A robot's machine cables plug into the rear of its base and run down its pedestal to the floor. A duct hides them; this part is the duct's rear and top.

Distances are from the robot's vertical axis backwards, and heights from the floor.

- The connector face stands 162 mm back, from 612 to 812 mm high; sockets stand out to 191 mm.
- Plugs and cables turn downwards behind them and need 100 mm at socket height.
- Two side sheets join this part, with inner faces 206 mm apart; they follow its profile.
- The floor plate's top is at 20 mm and its rear edge 370 mm back.
- Two cables of up to 25 mm and two 6 mm air lines leave to the rear at floor level. They are already plugged in when the duct goes on.
- Load: knocks from feet and carts. Edges within reach must not cut.
- Yearly need: 400.

One strip of 2 mm DC01 sheet can form both rear and top, so I laser-cut it and bend it twice by 45 degrees. It is 206 mm wide, to fit between the sides.

The rear wall stands 346 mm back, which leaves 153 mm behind the middle of the longest socket. The cables turn down, so the upper rear corner would be empty; a 45 degree slope, 96 mm each way, cuts it off and still leaves about 108 mm behind the socket's top. The top then runs forward to 163 mm, just short of the connector face, with its underside level with that face's top.

The way out for the cables is 90 mm wide and 80 mm high. It is open at the bottom, so the duct slips over cables that are already connected. Its upper corners have 15 mm radii.

The sheet starts 2 mm above the floor plate. The mouth's edges, outer and inner, and the front lip are ground off by 0.5 mm. With only the outer edge broken, the mouth would still be sharp inside, where fingers that reach in and the cables meet it.

The part in build123d (millimetres):

```python
"""Duct back."""

import math
from build123d import *

PEDESTAL_H = 600
EDGE_BREAK = 0.5  # comes off cut edges that a hand meets


def point(axis, level, a=0, b=0):
    return Vector({"X": (level, a, b), "Y": (a, level, b), "Z": (a, b, level)}[axis[-1]])


def sign(side):
    return -1 if side[0] == "-" else 1


def spot(side, level, a=0, b=0):
    """A place on the face that looks toward side ("-Y"), with its z pointing out of the face."""
    return Location(Plane(point(side, level, a, b), x_dir=(0, 1, 0) if side[1] == "X" else (1, 0, 0), z_dir=point(side, sign(side))))


def both(value, about=0):
    return (about - value, about + value)


def oblong(a0, a1, b0, b1, r):
    return [(a0 + r, b0 + r, r), (a1 - r, b0 + r, r), (a1 - r, b1 - r, r), (a0 + r, b1 - r, r)]


def corners(*points):
    """The outline of a polygon (a, b, fillet radius)."""
    circles = []
    for before, (a, b, r), after in zip(points[-1:] + points[:-1], points, points[1:] + points[:1]):
        u, v = (Vector(p[0] - a, p[1] - b).normalized() for p in (before, after))
        centre = Vector(a, b) + (u + v) * (r / abs(u.cross(v).Z))
        circles.append((centre.X, centre.Y, r if v.cross(u).Z > 0 else -r))
    return circles


def inset(outline, by):
    return [(a, b, r - by) for a, b, r in outline]


def arcs(outline):
    """Start, middle and end of the string's arc on each circle."""
    def normal(c0, c1):
        return math.atan2(c1[1] - c0[1], c1[0] - c0[0]) - math.acos((c0[2] - c1[2]) / math.dist(c0[:2], c1[:2]))
    for before, (a, b, r), after in zip(outline[-1:] + outline[:-1], outline, outline[1:] + outline[:1]):
        start, end = normal(before, (a, b, r)), normal((a, b, r), after)
        sweep = (end - start) % math.tau - (math.tau if r < 0 else 0)
        yield [(a + r * math.cos(start + f * sweep), b + r * math.sin(start + f * sweep)) for f in (0, 0.5, 1)]


def loop(outline, axis="Z", level=0):
    if len(outline) == 1:
        a, b, r = outline[0]
        return Wire.make_circle(r, Plane(spot("+" + axis[-1], level, a, b)))
    spans, edges = [[point(axis, level, *p) for p in arc] for arc in arcs(outline)], []
    for arc, following in zip(spans, spans[1:] + spans[:1]):
        if (arc[0] - arc[2]).length > 1e-6:
            edges.append(Edge.make_three_point_arc(*arc))
        edges.append(Edge.make_line(arc[2], following[0]))
    return Wire(edges)


def prism(outline, axis, start, end):
    return Solid.extrude(Face(loop(outline, axis, start)), point(axis, end - start))


def tapered(outline, axis, levels, edges=()):
    """A body through (level, inset) stations; edges are (level, fillet radius)."""
    body = Solid.make_loft([loop(inset(outline, by), axis, level) for level, by in levels], ruled=True)
    way = {"X": Axis.X, "Y": Axis.Y, "Z": Axis.Z}[axis[-1]]
    for level, radius in edges:
        body = body.fillet(radius, body.faces().filter_by(way).filter_by_position(way, level - 0.01, level + 0.01)[0].edges())
    return body


PEDESTAL_PLATE = 20
DUCT_T, DUCT_BEND = 2, 2
DUCT_HALF, DUCT_REAR, DUCT_FRONT, DUCT_SLOPE = 105, -346, -163, 96
DUCT_LOW, DUCT_TOP = PEDESTAL_PLATE + 2, PEDESTAL_H + 214
DUCT_MOUTH = (45, 80)  # half width and height of the way out for the machine cables
DUCT_MOUTH_OUTLINE = oblong(*both(DUCT_MOUTH[0]), 0, DUCT_LOW + DUCT_MOUTH[1], 15)


def duct_outline(by=0):
    r = DUCT_T + DUCT_BEND
    return inset(corners((DUCT_REAR, DUCT_LOW - 20, r), (0, DUCT_LOW - 20, r), (0, DUCT_TOP, r), (DUCT_REAR + DUCT_SLOPE, DUCT_TOP, r), (DUCT_REAR, DUCT_TOP - DUCT_SLOPE, r)), by)


half = DUCT_HALF - DUCT_T
with BuildPart() as back:
    add(prism(duct_outline(), "Y", -half, half))
    add(prism(duct_outline(DUCT_T), "Y", -half, half), mode=Mode.SUBTRACT)
    add(prism(oblong(DUCT_REAR, DUCT_FRONT, DUCT_LOW, DUCT_TOP, 0), "Y", -half, half), mode=Mode.INTERSECT)
    chamfer(back.edges().group_by(Axis.X)[-1].sort_by(Axis.Z)[-1], EDGE_BREAK)
    add(tapered(DUCT_MOUTH_OUTLINE, "X", [(DUCT_REAR, -EDGE_BREAK), (DUCT_REAR + EDGE_BREAK, 0),
                                          (DUCT_REAR + DUCT_T - EDGE_BREAK, 0), (DUCT_REAR + DUCT_T, -EDGE_BREAK)]), mode=Mode.SUBTRACT)

result = back.part
```
